- Job: the rear part of a small robot's top face. It covers a recess for a spare pad and is opened often, by one fingertip, without tools.
- Datum: robot's centre, +y forward, z from the floor.
- It lies on a deck at z = 55, flush with the front panel at z = 58. That panel's opening is 149.5 mm wide plus 0.25 mm a side, with its front edge at y = 1.25 and corners of about R15. At the rear, the face ends at radius 104.5.
- The front panel's underside is at z = 56.5. It has 13 mm gaps in its skirt at x = ±40; behind them the deck has a stop at y = 3.65.
- The deck has two slots at 254 and 286° from +x, 7 mm wide, with catches at radius 104.8 whose lower edge is at z = 45.5. From there the slots' outer walls lean out to radius 105.5 at the deck, because the hooks swing outward as the hatch tilts.
- A finger scoop 31 mm wide lies under the rear edge, with its floor at z = 52. A rim as high as the face runs round it at radius 107.5, with a groove between; at the scoop a notch in the rim, 41 mm wide and out to radius 110.5, lets the finger in.
- It must stay shut in a dropped parcel. 200,000 a year.

Frequent opening rules out screws, and a separate hinge would add parts. So the panel is one ABS moulding that tucks in at the front and snaps at the rear.

Two tongues, 12 mm wide, reach under the front panel. Their roots are 1 mm thick and their tips chamfered, which gives room to tilt the hatch as it goes in.

Two hooks at the rear are 5 mm wide and 1.1 mm thick, and bend over about 10.8 mm. The catch pushes each aside by 0.6 mm, so the strain is 1.5 x 1.1 x 0.6/10.8² = 0.8%, which ABS stands repeatedly. The barbs slope on both sides, so a pull frees them; about 6 N is the estimate, to be tested along with the drop.

The face is 1.5 mm thick with a 1.1 mm skirt. At the rear the skirt is cut back by 1 mm over the scoop, which leaves 4 mm for the fingertip.

CAD program (FreeCAD, mm):

```python
"""Hatch."""

import FreeCAD as App
import Part
from FreeCAD import Vector
from math import radians, tan

WALL = 1.5
DRAFT = 1.0
FINE_DRAFT = 0.5  # on the sides of the hooks
LEAD_IN = 0.3
PLAY = 0.2
BODY_R = 115
DECK_Z = 55
TOP_Z = 58
SCOOP_W = 31
NAIL_GAP = 1
COVER_R, COVER_BEVEL, COVER_DROP, COVER_EDGE = 104.5, 2, 1.2, 0.9
COVER_SKIRT = 1.1
UNDER_COVER = TOP_Z - WALL
HATCH_W, HATCH_Y, HATCH_ROUND, SEAM = 149.5, 1, 15, 0.5
TONGUE_X = 40
TONGUE_W = 12
TONGUE_L = 3
TONGUE_ROOT = 1
TONGUE_TIP = 1.3
TONGUE_END = HATCH_Y - SEAM + TONGUE_L
HATCH_HOOKS = (254, 286)
CATCH_Z = 45.5
BARB = 0.9
LATCH_W = 5
LATCH_CREST_Z = 44.2
LATCH_TIP_Z = 42
LATCH_TIP_R = 104
ORIGIN = Vector(0, 0, 0)
AXIS_Z = Vector(0, 0, 1)


def lean(height, draft=DRAFT):
    return abs(height) * tan(radians(draft))


def outline(points):
    """A closed face through points."""
    return Part.Face(Part.makePolygon(points + points[:1]))


def rectangle(length, width, z, radius=0):
    """A centred rectangular wire at height z, with round corners if it has a radius."""
    x, y = length / 2, width / 2
    if not radius:
        return Part.makePolygon([Vector(-x, -y, z), Vector(x, -y, z), Vector(x, y, z), Vector(-x, y, z), Vector(-x, -y, z)])
    cx, cy = x - radius, y - radius
    return Part.Wire([
        Part.makeLine(Vector(-cx, -y, z), Vector(cx, -y, z)),
        Part.makeCircle(radius, Vector(cx, -cy, z), AXIS_Z, 270, 360),
        Part.makeLine(Vector(x, -cy, z), Vector(x, cy, z)),
        Part.makeCircle(radius, Vector(cx, cy, z), AXIS_Z, 0, 90),
        Part.makeLine(Vector(cx, y, z), Vector(-cx, y, z)),
        Part.makeCircle(radius, Vector(-cx, cy, z), AXIS_Z, 90, 180),
        Part.makeLine(Vector(-x, cy, z), Vector(-x, -cy, z)),
        Part.makeCircle(radius, Vector(-cx, -cy, z), AXIS_Z, 180, 270),
    ])


def slab(length, width, z0, z1, radius=0, draft=DRAFT):
    """A rib, block or pocket, length by width at z0, that narrows by its draft toward z1."""
    inward = lean(z1 - z0, draft)
    start = rectangle(length, width, z0, radius)
    end = rectangle(length - 2 * inward, width - 2 * inward, z1, radius - inward if radius else 0)
    return Part.makeLoft([start, end], True, True)


def sector(points, width, z0, z1, draft=FINE_DRAFT):
    """A short piece of a ring on +x, width across at z0."""
    profile = outline([Vector(r, 0, z) for r, z in points])
    ring = profile.rotated(ORIGIN, AXIS_Z, -5).revolve(ORIGIN, AXIS_Z, 10)
    return ring.common(slab(30, width, z0, z1, draft=draft).translated(Vector(points[0][0], 0, 0)))


def hatch_hook():
    """A snap hook. Its barb's upper ramp, which lets it go, is 30 degrees from the pull; the lower one, for the way in, is 34."""
    barb = COVER_R + BARB
    return sector([(COVER_R - COVER_SKIRT, DECK_Z), (COVER_R, DECK_Z), (COVER_R + 0.1, CATCH_Z + PLAY), (barb, LATCH_CREST_Z + 0.1),
                   (barb, LATCH_CREST_Z - 0.1), (LATCH_TIP_R, LATCH_TIP_Z), (COVER_R - 1, LATCH_TIP_Z)], LATCH_W, DECK_Z, LATCH_TIP_Z)


def panel_body(inset, top, rounding):
    """The top face's solid inside the hatch's seam, or the room inside its skirt."""
    grow, edge = -(SEAM / 2 + inset), COVER_R - inset
    body = slab(HATCH_W + 2 * grow, 2 * (BODY_R + grow), DECK_Z, top, HATCH_ROUND + grow)
    body = body.translated(Vector(0, HATCH_Y - BODY_R, 0))
    body = body.makeFillet(rounding, [e for e in body.Edges if e.CenterOfMass.z > top - 0.01])
    # The outer edge is bevelled down into the groove
    knee = top - COVER_DROP
    profile = [(0, DECK_Z - 1), (edge + lean(1), DECK_Z - 1), (edge - lean(knee - DECK_Z), knee),
               (edge - 2 * COVER_BEVEL, 2 * top - knee), (0, 2 * top - knee)]
    return body.common(outline([Vector(r, 0, z) for r, z in profile]).revolve(ORIGIN, AXIS_Z, 360))


def nail_gap():
    """Room for a fingernail under the hatch, at the rim's notch."""
    return slab(SCOOP_W, 8, DECK_Z, DECK_Z + NAIL_GAP).translated(Vector(0, -COVER_R, 0))


def make_hatch():
    hatch = panel_body(0, TOP_Z, COVER_EDGE)
    hatch = hatch.cut(panel_body(COVER_SKIRT, UNDER_COVER, 0.4))
    # Tongues that tuck under the front panel; the thin root and the chamfered tip give room to tilt
    root = TONGUE_END - TONGUE_L
    tongue = [(root, DECK_Z), (TONGUE_END, DECK_Z), (TONGUE_END, DECK_Z + TONGUE_ROOT), (TONGUE_END - LEAD_IN, DECK_Z + TONGUE_TIP),
              (HATCH_Y + SEAM, DECK_Z + TONGUE_ROOT), (root, DECK_Z + TONGUE_ROOT)]
    for x in (TONGUE_X, -TONGUE_X):
        profile = outline([Vector(x - TONGUE_W / 2, y, z) for y, z in tongue])
        hatch = hatch.fuse(profile.extrude(Vector(TONGUE_W, 0, 0)))
    hatch = hatch.removeSplitter().cut(nail_gap())
    hook = hatch_hook()
    for angle in HATCH_HOOKS:
        hatch = hatch.fuse(hook.rotated(ORIGIN, AXIS_Z, angle))
    return hatch.removeSplitter()


result = make_hatch()
Part.show(result)
```
